This screw cap clamps a silicone septum on the sample port of a titration cell, so that room moisture stays out while a syringe needle, 0.8 mm thick and 50 mm long, is pushed through. Measured from the end of the plug that it screws onto, the septum lies on top, 12.5 mm across and 3 mm thick, and should be squeezed by 10 to 25%; the plug's M14 x 1 thread runs from 1.5 to 5.5 mm below, a 19 mm shoulder follows at 7.5 mm, and the reagent's surface is 41.5 mm down the axis. Fingers turn it with up to 0.2 N m, iodine in methanol may reach it on the needle, and 1,500 cells a year each take one.

The cap must press the septum evenly and take little of the needle's length. Its roof is 2 mm thick, so its top stands 2.5 + 2 = 4.5 mm above the plug. Of a 50 mm needle, 45.5 mm goes past the plug's end, 4 mm more than the way to the reagent.

I turn it from PTFE rod. PTFE withstands iodine in methanol, and its thread runs without grease that could get into the cell.

The inside is 9.5 mm deep. With the septum squeezed from 3 to 2.5 mm, or 17%, the rim is still 0.5 mm clear of the shoulder, so feel alone limits the squeeze; at the shoulder it would be 33%. The thread goes 7 mm deep, and at 12.9 mm inside its crests it lets the septum through; above it a recess 14.5 mm across gives the septum room to spread. Silicone keeps its volume, so a plain 13 mm bore would be full at 3 x (12.5 / 13)² = 2.77 mm, a squeeze of only 7.5%. At 2.5 mm the septum needs 13.7 mm, and at 25% it spreads to 14.4 mm, which the recess still takes.

A 3 mm hole guides the needle to the septum's middle. At 19 mm across, the cap matches the shoulder. PTFE creeps under load, so the cap may need retightening.

The model, in OpenSCAD:

```openscad
// Port cap. z = 0 is its open rim, 7 mm below the plug's end when the septum is squeezed to 2.5 mm; the roof is at the top.

$fn = 96;

cap_d = 19;
cap_h = 11.5;
needle_d = 3;
port_thread = 14;
cap_recess = 14.5;  // above the thread, where the squeezed septum spreads
cap_deep = 9.5;
cap_tapped = 7;
chamfer = 0.5;
eps = 0.01;

module cap() {
    difference() {
        union() {
            cylinder(d = cap_d, h = cap_h - chamfer);
            translate([0, 0, cap_h - chamfer])
                cylinder(d1 = cap_d, d2 = cap_d - 2 * chamfer, h = chamfer);
        }
        translate([0, 0, -eps])
            cylinder(d = port_thread, h = cap_tapped + 2 * eps);
        translate([0, 0, cap_tapped])
            cylinder(d = cap_recess, h = cap_deep - cap_tapped);
        translate([0, 0, -eps])
            cylinder(d = needle_d, h = cap_h + 2 * eps);
    }
}

cap();
```
